Each side plate of a toy robot arm's column needs an outer cover, two per arm and 60,000 a year. The side plate stands on a turntable. Measured from the turning axis and the turntable's top, and leaving out a bracket that stays uncovered, it runs from 23.5 mm forward to 25 mm back. Its front edge is upright to about 25 mm, then leans back 12° to a round head of 12.5 mm radius, centred 12.5 mm back and 134.5 mm up. There a pivot pin has a head 12 mm across and 1.6 mm high, lying on the plate. A web's tab, 12 mm high and 2.5 mm thick, stands 3 mm out of the plate, centred 3 mm back and 34 mm up. A key, its end flush with the plate 14 mm back and 7 mm up, must be kept from sliding out. Children fit the cover without glue, and it carries no load.

As the cover only hides the plate and shuts in the key, I use 2 mm foam board, cut on a steel-rule die. It follows the side plate's outline, 147 mm high, with the bend in the front edge rounded. Its lower edge rests on the turntable.

The tab holds it. The slot is 12 mm long and 2.2 mm wide, so the foam grips the 2.5 mm tab by its faces, and the tab shows 1 mm outside.

Round the pin's head I cut a 13 mm hole. The head lies on the plywood, where it must bear, and stays 0.4 mm below the cover's face. With the tab it also keeps the cover from turning.

Over the key there is no opening at all. The plain foam closes the key's way out, so the key needs no fastening of its own.

CAD program (build123d, mm):

```python
"""Column skin. x runs back from the turning axis, and y up from the table; the turntable's top is at y = 53.5."""

from math import cos, radians, sin, tan
from build123d import *

BOARD = 2.5  # printed model plywood, for the plates that carry load
SKIN = 2
SKIN_GRIP = 0.3
TAB = 12
HEAD_HOLE = 13
DECK_Z = 45.5
DECK_TOP = DECK_Z + BOARD
MOULD_WALL = 2
BUSH_FLANGE = 1
SPINDLE_Z = DECK_TOP + BUSH_FLANGE  # under the flange of the turntable's spindle, which runs on a bush's flange on the base's deck
TURNTABLE_Z = SPINDLE_Z + MOULD_WALL  # the two flanges hold it 3 off the deck, so that it never rubs there
TURNTABLE_TOP = TURNTABLE_Z + BOARD
SHOULDER, COLUMN_HEAD_R, COLUMN_FRONT, COLUMN_LEAN = (12.5, 188), 12.5, -23.5, 12
COLUMN_REAR = SHOULDER[0] + COLUMN_HEAD_R
WEB_X = 3
WEB_TABS = (87.5, 110)


def polar(origin, length, angle):
    return origin[0] + length * cos(radians(angle)), origin[1] + length * sin(radians(angle))


def outline(*corners, mode=Mode.ADD):
    """A polygon; a corner (x, y, radius) is rounded."""
    points = [corner[:2] for corner in corners]
    if sum(a[0] * b[1] - b[0] * a[1] for a, b in zip(points, points[1:] + points[:1])) < 0:
        points.reverse()
    with BuildSketch() as shape:
        Polygon(*points, align=None)
        for x, y, *radius in corners:
            if radius:
                fillet(shape.vertices().sort_by_distance((x, y, 0))[0], radius[0])
    add(shape.sketch, mode=mode)


def disc(x, y, diameter, mode=Mode.ADD):
    with Locations((x, y)):
        Circle(diameter / 2, mode=mode)


def hole(x, y, diameter):
    disc(x, y, diameter, Mode.SUBTRACT)


def opening(x, y, length, width, turn=0):
    with Locations((x, y)):
        Rectangle(length, width, rotation=turn, mode=Mode.SUBTRACT)


def skin_slot(x, y, length=TAB, turn=0, takes=BOARD):
    """A slot in foam; it grips a tab by its two faces."""
    opening(x, y, length, takes - SKIN_GRIP, turn)


COLUMN_NECK = polar(SHOULDER, COLUMN_HEAD_R, 180 - COLUMN_LEAN)


def column_profile():
    knee = COLUMN_NECK[1] - (COLUMN_NECK[0] - COLUMN_FRONT) / tan(radians(COLUMN_LEAN))
    outline((COLUMN_FRONT, TURNTABLE_TOP), (COLUMN_REAR, TURNTABLE_TOP), (COLUMN_REAR, SHOULDER[1]), COLUMN_NECK, (COLUMN_FRONT, knee, 40))
    disc(*SHOULDER, 2 * COLUMN_HEAD_R)


with BuildPart() as skin:
    with BuildSketch():
        column_profile()
        skin_slot(WEB_X, WEB_TABS[0], turn=90)
        hole(*SHOULDER, HEAD_HOLE)
    extrude(amount=SKIN / 2, both=True)

result = skin.part
```
